- Hangs a velocity log in the flooded nose of an underwater vehicle, looking straight down.
- Datum: the upright web behind the log, x = 0, and the log's top face, z = 0.
- Log: 90 mm across, 0.8 kg, its axis at x = 62. Four M4 screws come up through it on a 38 mm radius, at 45°, and stand 4 mm proud of its top. A connector, 16 mm across and 14 high, rises in the middle with its lead.
- Web: two M4 threads at z = 22, 22 mm either side of the middle. Cable fittings occupy it from z = 34 upward.
- The housing is round inside, radius 66, its axis at z = 24. The next section reaches back to x = 120.
- Load: the log's weight, 8 N in air. It must not sag, since the log measures course.
- Sea water, 100 m; 20 a year.

Two faces at a right angle, with holes in both, make a bent plate. It is laser-cut from 4 mm stainless 316, bent once, and tapped.

The threads set the thickness: 4 mm gives M4 nearly six turns and matches what the log's screws offer. Strength is ample. At the bend, 68 mm wide, the log's weight makes 8 x 62 / 181 = 2.7 MPa, and the flat leg sags about 0.01 mm.

The flat leg is 97 mm long, which leaves 6 mm of metal beyond the farthest threads and stays well short of the next section. A 44 mm window lets the connector and its lead through, with room for fingers.

The upright leg is 31 mm high and so stays below the cable fittings. Its two 4.5 mm holes take the screws into the web. The inner bend radius is 4 mm, equal to the plate's thickness.

The model, in build123d:

```python
"""Log bracket. From the web's face and the log's top."""

import math
from typing import NamedTuple
from build123d import *

def sin(degrees):
    return math.sin(math.radians(degrees))


def cos(degrees):
    return math.cos(math.radians(degrees))


def tan(degrees):
    return math.tan(math.radians(degrees))


class Holes(NamedTuple):
    """A pattern of like holes. Each runs from its place along -Z of that place."""

    places: list
    d: float
    depth: float
    pitch: float = 0  # tapped: d and depth are those of the thread
    sink: float = 0  # diameter of a 90 degree countersink
    reamed: bool = False
    blind: bool = False

    @property
    def drilled(self):
        return self.depth + (1.6 * self.pitch if self.blind else 0)


FORWARD = Rot(0, 90, 0)


def spaced(count, first=0):
    return [first + 360 * k / count for k in range(count)]


LOG_HOUSING_X = 1630
WEB_T = 20
LOG_X = 1712
LOG_TOP_Z = -24
LOG_BOLT_R = 38
LOG_BOLTS = spaced(4, 45)
WEB_SCREW_AT = (22, -2)
BRACKET_T, BRACKET_W, BRACKET_L, BRACKET_H, BRACKET_BEND_R, BRACKET_WINDOW_D, BRACKET_HOLE_D = 4, 68, 97, 31, 4, 44, 4.5
BRACKET_LOG_X = LOG_X - LOG_HOUSING_X - WEB_T
LOG_BOLT_XYS = [(LOG_BOLT_R * cos(a), LOG_BOLT_R * sin(a)) for a in LOG_BOLTS]
BRACKET_THREADS = Holes([Pos(BRACKET_LOG_X + x, y, BRACKET_T) for x, y in LOG_BOLT_XYS], 4, BRACKET_T + 1.5, 0.7)


def hole_shape(holes):
    """What one hole takes away, with its countersink and, under a blind thread, the tap drill's hole."""
    r, core, proud = holes.d / 2, (holes.d - holes.pitch) / 2, 1.5
    mouth = [(holes.sink / 2 + proud, proud), (r, r - holes.sink / 2)] if holes.sink else [(r, proud)]
    floor = [(r, -holes.depth), (core, -holes.depth), (core, -holes.drilled)] if holes.blind and holes.pitch else [(r, -holes.depth)]
    with BuildPart() as hole:
        with BuildSketch(Plane.XZ):
            Polygon((0, proud), *mouth, *floor, (0, -holes.drilled - (core / tan(59) if holes.blind else 0)), align=None)
        revolve(axis=Axis.Z)
    return hole.part


def drill(*patterns):
    for holes in patterns:
        shape = hole_shape(holes)
        with Locations(*holes.places):
            add(shape, mode=Mode.SUBTRACT)


with BuildPart() as bracket:
    with BuildSketch(Plane.XZ) as section:
        Polygon((0, 0), (BRACKET_L, 0), (BRACKET_L, BRACKET_T), (BRACKET_T, BRACKET_T), (BRACKET_T, BRACKET_H), (0, BRACKET_H), align=None)
        fillet(section.vertices().sort_by_distance((BRACKET_T, BRACKET_T))[0], BRACKET_BEND_R)
        fillet(section.vertices().sort_by_distance((0, 0))[0], BRACKET_BEND_R + BRACKET_T)
    extrude(amount=BRACKET_W / 2, both=True)
    with Locations((BRACKET_LOG_X, 0, 0)):
        Hole(BRACKET_WINDOW_D / 2)
    with Locations(*[Pos(0, way * WEB_SCREW_AT[0], WEB_SCREW_AT[1] - LOG_TOP_Z) * FORWARD for way in (-1, 1)]):
        Hole(BRACKET_HOLE_D / 2)
    drill(BRACKET_THREADS)

result = bracket.part
```
